- Joins an embroidery frame to its left-right drive, through a slot along the front of a hollow beam.
- Datum: the rail's centre line, the carriage's middle, and the tops of the rail blocks.
- Two MGN15H blocks, 59 mm long, at ±92 mm; each has M3 threads 4 mm deep on a 25 mm square.
- Beam slot: 21 mm ahead, from 9 mm below the datum to 5 mm above. The beam's rear wall stands 33 mm behind the rail's centre line.
- Belt: 15 mm wide, its middle 23 mm behind the rail, its back 3 mm above the datum; pull up to 195 N.
- Belt clamp: on top of the plate, with M4 threads at ±12 mm, 10 mm behind the rail's centre line; its screws come from below.
- Frame holder: a bar under the plate, 30 to 45 mm ahead, its top at datum height. It has upright 6 mm pins at ±100 mm and M5 threads at ±120 and ±155 mm, all 37.5 mm ahead.
- Frame and cloth: 3 kg, centred 300 mm ahead. They come off by hand, forwards, and must return to the same place.
- 200 a year.

The belt's back runs 3 mm above the blocks, so a flat 3 mm plate meets blocks, belt and holder without a spacer, and passes the beam's slot with 2 mm above it.

If the table gave no support, 3 kg would load the plate at the blocks' front edge, 284 mm from the frame's centre, with 8.4 N m. Over the 118 mm that the blocks carry, that is 47 MPa. 6061-T6 bears it well and keeps the moving mass low.

I laser cut the outline: 332 mm wide in front for the holder, 244 mm inside the beam. Countersunk M3 screws hold the blocks, so no head stands up beside the belt, whose edge runs 3 mm from the rear screws' axes. Two slots, 6.2 mm wide and open to the front, take the pins; the frame is pushed back until they meet the slots' ends. Four 5.5 mm holes then take thumb screws. Two more holes are for the belt clamp. The edges are broken 0.3 mm and the plate is anodised.

The model, in CadQuery:

```python
"""Carriage plate. The brief's datum lies at x = 0, y = 119, z = 29; ahead is -y."""

import cadquery as cq

BOTH = (1, -1)
EDGE_BREAK = 0.3  # on the cut edges of large sheets and tubes that a hand meets
FRAME_REAR = 45
FRAME_FLANGE = 29
BEAM_FRONT = 98
BEAM_FLOOR = 13
BEAM_WALL = 152
X_RAIL_Y = 119
X_BLOCK_X = 92
X_BELT_Y = 142
X_BLOCK_TOP = BEAM_FLOOR + 16  # MGN15H
CARRIAGE_TOP = X_BLOCK_TOP + 3
HOLDER_FRONT = FRAME_REAR + FRAME_FLANGE
HOLDER_Y = HOLDER_FRONT + 7.5
HOLDER_PINS = [(100 * s, HOLDER_Y) for s in BOTH]  # a frame comes back to the same place


def square(side, centre=(0, 0)):
    return [(centre[0] + s * side / 2, centre[1] + t * side / 2) for s in BOTH for t in BOTH]


CLEARANCE = {2.9: 3.4, 3: 3.4, 4: 4.5, 5: 5.5, 6: 6.6, 8: 9, 10: 11}

X_BLOCK_SCREWS = [p for s in BOTH for p in square(25, (s * X_BLOCK_X, X_RAIL_Y))]
X_CLAMP_SCREWS = [(s * 12, X_BELT_Y - 13) for s in BOTH]
HOLDER_SCREWS = [(s * x, HOLDER_Y) for s in BOTH for x in (120, 155)]


def symmetric(half):
    return [*half, *[(-x, y) for x, y in reversed(half)]]


thick = CARRIAGE_TOP - X_BLOCK_TOP

plate = (
    cq.Workplane("XY", origin=(0, 0, X_BLOCK_TOP))
    .polyline(symmetric([(166, HOLDER_FRONT), (166, BEAM_FRONT - 3), (122, BEAM_FRONT - 3), (122, BEAM_WALL - 2)]))
    .close()
    .extrude(thick)
    .edges("|Z")
    .fillet(3)
)

slots = (
    cq.Workplane("XY", origin=(0, 0, X_BLOCK_TOP))
    .pushPoints([(x, y - 15 / 2) for x, y in HOLDER_PINS])
    .slot2D(15 + 6.2, 6.2, 90)
    .extrude(thick)
)

# A chamfer on both sides of the sheet's outline and slots
plate = plate.cut(slots).faces("|Z").edges().chamfer(EDGE_BREAK)

# Clearance holes
result = (
    plate.faces(">Z")
    .workplane(origin=(0, 0, CARRIAGE_TOP))
    .pushPoints(X_BLOCK_SCREWS)
    .cskHole(CLEARANCE[3], 2 * 1.13 * 3, 90)
    .pushPoints(X_CLAMP_SCREWS)
    .hole(CLEARANCE[4])
    .pushPoints(HOLDER_SCREWS)
    .hole(CLEARANCE[5])
)
```
